When a mobile robot bumps something at a slant, its sprung bumper is pushed sideways. This part guides the bumper and takes that side force into the frame, one on each side of the robot.

Datum: floor under the drive axle; x outward, y rearward, z up.

- Frame rail: x 270 to 310, underside at z 210.
- Steel hanger, bent from 6 mm plate: its upright inner face lies at x 310, from y −180 to −108, z 56 to 170. Between the bends it is flat from y −166.5 to −121.5. Above it a tab, 6 mm thick and 42 mm wide, runs up to z 244 and is welded to the rail's outer face.
- Bumper finger: 6 mm thick, middle at z 84, with a slot 8 mm wide centred on x 307. The slot is open to the rear, from y −228 to −200 at rest, and the finger moves 20 mm rearward.
- The part must be in the slot at every point of the stroke and slide freely, paint included.
- Side force: 1.2 kN.
- Needed: 200 a year. Splash water.

I make it a flat plate that stands in the finger's slot, laser-cut from 6 mm S235, welded and painted. Six millimetres leaves 1 mm of play on each side, enough for paint and a slightly bent bumper.

Its nose stands at y −205. At rest it laps the slot by 5 mm, and at full stroke it still clears the slot's end by 3. The nose is straight where the finger slides.

The side force bends the part that stands out ahead of the hanger's flat face. With a lever of 36 mm and only 50 mm of height counted, 1,200 × 36 / (50 × 6² / 6) = 144 MPa. Toward the top the front edge leans forward, so that the plate meets the rail over 116 mm and leads the force into it. There the lever is 126 mm, and the hanger's tab helps: 1,200 × 126 / ((116 + 42) × 6² / 6) = 160 MPa. This is the highest stress, and S235 yields at 235. The rear edge stops 6 mm short of the hanger's end.

The model, in FreeCAD:

```python
"""Hanger stay. y and z are measured from the brief's datum; x = 0 is the plate's inner face, which stands at x 304."""

import FreeCAD as App
import Part
from FreeCAD import Vector

FRAME_Z = 210
BUMPER_TRAVEL = 20
ROD_Z = 84
HANGER_Y = (-180, -108)
HANGER_T = 6
PRONG_Y = HANGER_Y[0] - BUMPER_TRAVEL
PRONG_LAP = 5


def side_plate(points, t):
    """A flat plate from x = 0 to t, drawn in y and z; a third number rounds that corner."""
    corners = [Vector(0, p[0], p[1]) for p in points]
    plate = Part.Face(Part.makePolygon(corners + corners[:1])).extrude(Vector(t, 0, 0))
    for y, z, radius in (p for p in points if len(p) == 3):
        middle = Vector(t / 2, y, z)
        edges = [e for e in plate.Edges if e.CenterOfMass.distanceToPoint(middle) < 0.001]
        plate = plate.makeFillet(radius, edges)
    return plate


def make_hanger_stay():
    (front, back), nose = HANGER_Y, PRONG_Y - PRONG_LAP
    return side_plate([(front - 50, FRAME_Z), (nose, ROD_Z + 14, 30), (nose, ROD_Z - 14, 6), (back - 6, ROD_Z - 14, 6), (back - 6, FRAME_Z)], HANGER_T)  # leads a bump into the rail


result = make_hanger_stay()
Part.show(result)
```
